Large front cover of a round robot tower. Millimetres; origin tower axis at floor, y forward.

- It meets the rear cover at y 0, flush at radii 230.5, 216.5, 213 and 212 at z 315, 490, 630 and 780. The rear cover's wall is 3, and its own fingers at z 335, 395 and 550 reach behind this cover as far as y 8.
- Below, another cover ends at z 290, halfway up a lidar slot. The lidar needs z 272 to 309 clear from y 45 forward; behind that the slot rounds in to its back wall, whose face is at y 6 where the two covers meet.
- Above z 752 the cap, radius 206.3, stands inside it. The cap's camera window, 100 wide, starts at z 793 in front and stays clear; the cap's lower edge, z 834 at the sides, must be hidden.
- M3 threads at y 9: in faces at x ±207.5, z 612, 660, 755; at x ±213.5, z 457.
- M4 threads at (±117, 299), in a face at y 0.3.
- Trim strips, 40 × 366, cover the side seams, centred on z 599, seated 1 deep. Each is held by three magnets, 6 across, which reach through the seam at z 445, 600 and 740.

Luggage hits it. 3,000 a year.

A cover this size with a curved face, ribs and screw seats is injection moulded in ABS, then painted. The wall is 3.5 mm, and four upright ribs, 8 mm deep, 2 mm thick at the bottom and 1.5 mm at the top, stiffen the front against luggage. They end at about z 743, below the cap, so the cap fits inside.

The tool opens forward. The shell includes the slot's roof, which rises toward the mouth, and the upper half of its back wall, where two M4 screws sit in sunk wells. The other screws are countersunk M3 along the side edges. They lie in the recess for the trim strips, which hide them. Slides form that recess.

The top edge stays high at the sides, over the cap's lower edge, then sweeps down in front to about z 770, under the camera window. It is rounded 3.5 mm. Short level fingers at z 365 and 510 reach behind the rear cover and keep the seam flush between screws.

The model, in FreeCAD:

```python
"""Slot side shell."""

import math
import FreeCAD as App
import Part
from FreeCAD import Vector

FAR, HIGH = 300, 1000  # beyond and above every cover
CLEAR = {3: 3.4, 4: 4.5, 5: 5.5, 6: 6.6}  # ISO 273 clearance holes
WALL, TALL_WALL = 3, 3.5
SEAM = 0.6
DRAFT = 1
LEAST_DRAFT = 0.6
COVE = WALL / 2
WELL_D = 11  # sunk seats of M4 screws
SUNK_HEAD_D = 6.72  # ISO 10642 M3
RIB_T, RIB_H, RIB_PLAY = 2, 8, 0.4
FINGER_T, FINGER_W, FINGER_L = 1.4, 5, 8  # level ribs that reach across an upright seam
RING_Z = 222
JACKET_LINE = [(240, 250.5), (230.5, 315), (222.5, 395), (216.5, 490), (213, 630), (212, 780), (211, 920)]
SLOT_SIDE_TRIM = [(-5, 881), (50, 893), (90, 902), (112, 904), (135, 894), (153, 866), (168, 828), (186, 793), (204, 773), (220, 762)]
SILL_Z = 630
CORE_R = 204
COLLAR_R = 206.6
TRIM_ROUND = 3.5
SLOT_FLOOR, SLOT_MID, SLOT_ROOF, SLOT_END_Y, SLOT_FULL_Y = 272, 290, 309, 6, 45
SLOT_LIP_Y = 230.4  # a small land for the gate
STRIP_Z = 599
STRIP_L = 366
STRIP_W = 40
STRIP_SUNK = 1
RAIL_X, RAIL_SCREW_Y, RAIL_SCREW_ZS = 207.5, 9, (612, 660, 755)  # screws under the strips
SEAM_PLATE_X, SEAM_PLATE_Z, SEAM_PLATE_L = 213.5, 451, 24  # joins the shells under each strip's lower end
SEAM_SCREW_Z = SEAM_PLATE_Z + SEAM_PLATE_L / 4
MAGNET_D = 6
MAGNETS = [(SEAM_PLATE_X, SEAM_PLATE_Z - SEAM_PLATE_L / 4), (RAIL_X, 600), (RAIL_X, 740)]
SLOT_SCREWS = [(-117, 299), (117, 299)]  # (x, z), sunk in the slot's back wall
SHELL_RIB_XS, SHELL_RIB_TOP, SHELL_FINGER_ZS = (-120, -40, 40, 120), 740, {-1: (335, 395, 550), 1: (365, 510)}
RAIL_W = 32


def lean(height, angle=DRAFT):
    return height * math.tan(math.radians(angle))


def above(z, slope=0):
    """All that lies over a plane at z, which may slope along y."""
    block = Part.makeBox(4 * FAR, 4 * FAR, HIGH, Vector(-2 * FAR, -2 * FAR, 0))
    block.Placement = App.Placement(Vector(0, 0, z), App.Rotation(Vector(1, 0, 0), slope))
    return block


def beyond(y):
    """All that lies past an upright plane at y."""
    return Part.makeBox(4 * FAR, 2 * FAR, 2 * HIGH, Vector(-2 * FAR, y, -HIGH / 2))


def spline(points):
    curve = Part.BSplineCurve()
    curve.interpolate(points)
    return curve


def bezier(points):
    curve = Part.BezierCurve()
    curve.setPoles(points)
    return curve


def extrude_both(edges):
    """A profile in the YZ plane, extruded to both sides."""
    face = Part.Face(Part.Wire(edges))
    return face.extrude(Vector(FAR, 0, 0)).fuse(face.extrude(Vector(-FAR, 0, 0))).removeSplitter()


def drafted_block(x, z, width, height, y, depth, grown):
    """A block centred on (x, z) that starts at y and grows by so much on each side over its depth."""
    x1, x2, z1, z2 = x - width / 2, x + width / 2, z - height / 2, z + height / 2
    return Part.makeWedge(x1, y, z1, z1 - grown, x1 - grown, x2, y + depth, z2, z2 + grown, x2 + grown)


def inset(points, by):
    """A curve's points, moved square to it toward its right."""
    moved = []
    for k, (u, v) in enumerate(points):
        way = Vector(*points[min(k + 1, len(points) - 1)], 0) - Vector(*points[max(k - 1, 0)], 0)
        way.normalize()
        moved.append((u + by * way.y, v - by * way.x))
    return moved


def radius_at(line, z):
    """The radius of a turned outline at a height."""
    curve = spline([Vector(r, 0, h) for r, h in line])
    return curve.intersectCS(Part.Plane(Vector(0, 0, z), Vector(0, 0, 1)))[0][0].X


def upright_ribs(xs, radius):
    """Drafted webs along y, which are RIB_T thick where they meet this radius"""
    depth = 50
    grown = lean(depth, LEAST_DRAFT)
    return Part.makeCompound([
        drafted_block(x, HIGH / 2, RIB_T - 2 * grown, HIGH - 2 * grown, math.sqrt(radius ** 2 - x ** 2) - depth, depth, grown)
        for x in xs
    ])


def seam_fingers(line, wall, zs):
    """Level ribs of one half that reach across both upright seams, behind the other half's wall"""
    fingers = []
    for z in zs:
        r = radius_at(line, z) - wall - RIB_PLAY
        finger = drafted_block(r + FINGER_W / 2, z, 3 * FINGER_W, FINGER_T, -FINGER_L, 75, lean(75, LEAST_DRAFT))
        corners = [(r, SEAM / 2), (r - 2, -2 * FINGER_L), (FAR, -2 * FINGER_L), (FAR, SEAM / 2), (r, SEAM / 2)]
        outline = Part.makePolygon([Vector(x, y, z - WALL) for x, y in corners])
        finger = finger.cut(Part.Face(outline).extrude(Vector(0, 0, 2 * WALL)))
        fingers += [finger, finger.mirror(Vector(0, 0, 0), Vector(1, 0, 0))]
    return Part.makeCompound(fingers)


def jacket_body(sunk=0):
    """The turned outside of the tower, or a body that lies so far under it and runs past its foot."""
    line = [Vector(r - sunk, 0, z) for r, z in JACKET_LINE]
    foot, top = line[0], line[-1]
    if sunk:
        below = [Vector(foot.x, 0, foot.z - 1), Vector(0, 0, foot.z - 1)]
    else:
        below = [Vector(0, 0, foot.z)]
    rest = Part.makePolygon([foot, *below, Vector(0, 0, top.z), top])
    profile = Part.Face(Part.Wire([spline(line).toShape()] + rest.Edges))
    return profile.revolve(Vector(0, 0, 0), Vector(0, 0, 1), 360)


def round_trim(body, sunk):
    """Rounds the edge in which the trim meets the turned outside of the body."""
    edges = []
    for e in body.Edges:
        c = e.CenterOfMass
        if c.z > SILL_Z and min(abs(c.x), abs(c.y)) > WALL:
            edges.append(e)
    return body.makeFillet(max(TRIM_ROUND - sunk, COVE), edges)


def slot_room(grown=0):
    """The lidar slot, right across the leading half; its roof rises toward the mouth."""
    run = SLOT_FULL_Y - SLOT_END_Y + grown
    end = Vector(0, SLOT_END_Y - grown, SLOT_MID)
    roof_end = Vector(0, SLOT_FULL_Y, SLOT_ROOF + grown)
    floor_end = Vector(0, SLOT_FULL_Y, SLOT_FLOOR - grown)
    roof = bezier([end, Vector(0, SLOT_END_Y - grown + 1, SLOT_ROOF - 4 + grown), Vector(0, SLOT_FULL_Y - run / 2, SLOT_ROOF + grown - 0.5), roof_end])
    floor = bezier([end, Vector(0, SLOT_END_Y - grown + 1, SLOT_FLOOR + 4 - grown), Vector(0, SLOT_FULL_Y - run / 2, SLOT_FLOOR - grown), floor_end])
    mouth = Part.makePolygon([
        roof_end,
        Vector(0, FAR, SLOT_ROOF + grown + lean(FAR - SLOT_FULL_Y)),
        Vector(0, FAR, SLOT_FLOOR - grown),
        floor_end,
    ])
    return extrude_both([roof.toShape()] + mouth.Edges + [floor.toShape()])


def slot_side_body(sunk=0):
    trim = [Vector(0, y, z) for y, z in inset(SLOT_SIDE_TRIM, sunk)]
    rest = Part.makePolygon([
        trim[-1],
        Vector(0, FAR, trim[-1].z),
        Vector(0, FAR, RING_Z),
        Vector(0, trim[0].y, RING_Z),
        trim[0],
    ])
    body = extrude_both([spline(trim).toShape()] + rest.Edges)
    body = body.common(beyond(SEAM / 4 if sunk else SEAM / 2))
    body = body.common(jacket_body(sunk))
    body = round_trim(body, sunk)
    body = body.cut(slot_room(sunk))
    if sunk >= WALL:
        # the edges in which the slot meets the turned outside
        edges = [
            e for e in body.Edges
            if SLOT_FLOOR - 10 < e.CenterOfMass.z < SLOT_ROOF + 10
            and not isinstance(e.Curve, Part.Line)
            and all(math.hypot(v.X, v.Y) > CORE_R for v in e.Vertexes)
        ]
        body = body.makeFillet(COVE, edges)
    return body


def strip_room(side, play=SEAM):
    """All that lies over the floor of a side strip's recess; the seam round the strip takes the vestige of its gate."""
    x, r = side * CORE_R, STRIP_W / 2 + play
    low, high = STRIP_Z - (STRIP_L - STRIP_W) / 2, STRIP_Z + (STRIP_L - STRIP_W) / 2
    outline = Part.Wire([
        Part.Arc(Vector(x, r, high), Vector(x, 0, high + r), Vector(x, -r, high)).toShape(),
        Part.makeLine(Vector(x, -r, high), Vector(x, -r, low)),
        Part.Arc(Vector(x, -r, low), Vector(x, 0, low - r), Vector(x, r, low)).toShape(),
        Part.makeLine(Vector(x, r, low), Vector(x, r, high)),
    ])
    room = Part.Face(outline).extrude(Vector(side * (FAR - CORE_R), 0, 0))
    return room.cut(jacket_body(STRIP_SUNK))


def rail_screw(side, y, z):
    """The top of a countersunk screw's head under a side strip."""
    x = math.sqrt((radius_at(JACKET_LINE, z) - STRIP_SUNK) ** 2 - y ** 2) - 0.5
    return Vector(side * round(x, 1), y, z)


def rail_seats():
    """Flat seats inside the jacket where it is screwed to the side rails and seam plates"""
    spots = [(RAIL_X, z) for z in RAIL_SCREW_ZS] + [(SEAM_PLATE_X, SEAM_SCREW_Z)]
    seats = Part.makeCompound([
        drafted_block(side * (x + lean(RAIL_W / 2, LEAST_DRAFT) + 10), z, 20, 12, SEAM / 2, 40, lean(40, LEAST_DRAFT))
        for side in (-1, 1) for x, z in spots
    ])
    return seats.common(jacket_body(WALL / 2))


def rail_holes(y):
    holes = []
    sink = SUNK_HEAD_D / 2 - 1
    for side in (-1, 1):
        out = Vector(side, 0, 0)
        for z in (SEAM_SCREW_Z, *RAIL_SCREW_ZS):
            top = rail_screw(side, y, z)
            holes += [
                Part.makeCylinder(CLEAR[3] / 2, 6, top - out * 6, out),
                Part.makeCone(1, SUNK_HEAD_D / 2, sink, top - out * sink, out),
                Part.makeCylinder(SUNK_HEAD_D / 2, 2, top, out),
            ]
    return holes


def magnet_notches():
    """The strips' magnets reach through the seam"""
    return [Part.makeCylinder(MAGNET_D / 2 + 1, 2 * FAR, Vector(-FAR, 0, z), Vector(1, 0, 0)) for _, z in MAGNETS]


def slot_wells(wall):
    return [screw_well(Vector(x, SEAM / 2, z), SLOT_FULL_Y, wall) for x, z in SLOT_SCREWS]


def screw_well(foot, depth, wall):
    """A drafted well that runs along y from its foot: its outside, or without a wall its hollow and screw hole."""
    along = Vector(0, 1, 0)
    r = WELL_D / 2 + wall
    if wall:
        return Part.makeCone(r, r + lean(depth), depth, foot, along)
    well = Part.makeCone(r, r + lean(depth), depth, foot + along * WALL, along)
    return well.fuse(Part.makeCylinder(CLEAR[4] / 2, WALL, foot, along))


outsides, hollows = slot_wells(2), slot_wells(0)

ribs = upright_ribs(SHELL_RIB_XS, SLOT_LIP_Y)
ribs = ribs.cut(jacket_body(TALL_WALL + RIB_H))
ribs = ribs.common(above(SLOT_ROOF))
ribs = ribs.cut(above(SHELL_RIB_TOP, DRAFT))
ribs = Part.makeCompound(ribs.Solids + outsides)
ribs = ribs.common(slot_side_body(WALL / 2))

fingers = seam_fingers(JACKET_LINE, WALL - 0.1, SHELL_FINGER_ZS[1])
fingers = fingers.common(jacket_body(WALL / 2))

room = slot_side_body(TALL_WALL)
room = room.cut(above(SLOT_SIDE_TRIM[0][1] - WALL, -DRAFT))

shell = slot_side_body().cut(room)
shell = shell.common(above(SLOT_MID + SEAM / 2))
shell = shell.cut(beyond(SLOT_LIP_Y))
shell = shell.cut(Part.makeCylinder(COLLAR_R, FAR, Vector(0, 0, SILL_Z)))
shell = shell.fuse(rail_seats().Solids + ribs.Solids + fingers.Solids).removeSplitter()
shell = shell.cut([strip_room(-1), strip_room(1), *hollows])
shell = shell.cut(rail_holes(RAIL_SCREW_Y) + magnet_notches())

result = shell
Part.show(result)
```
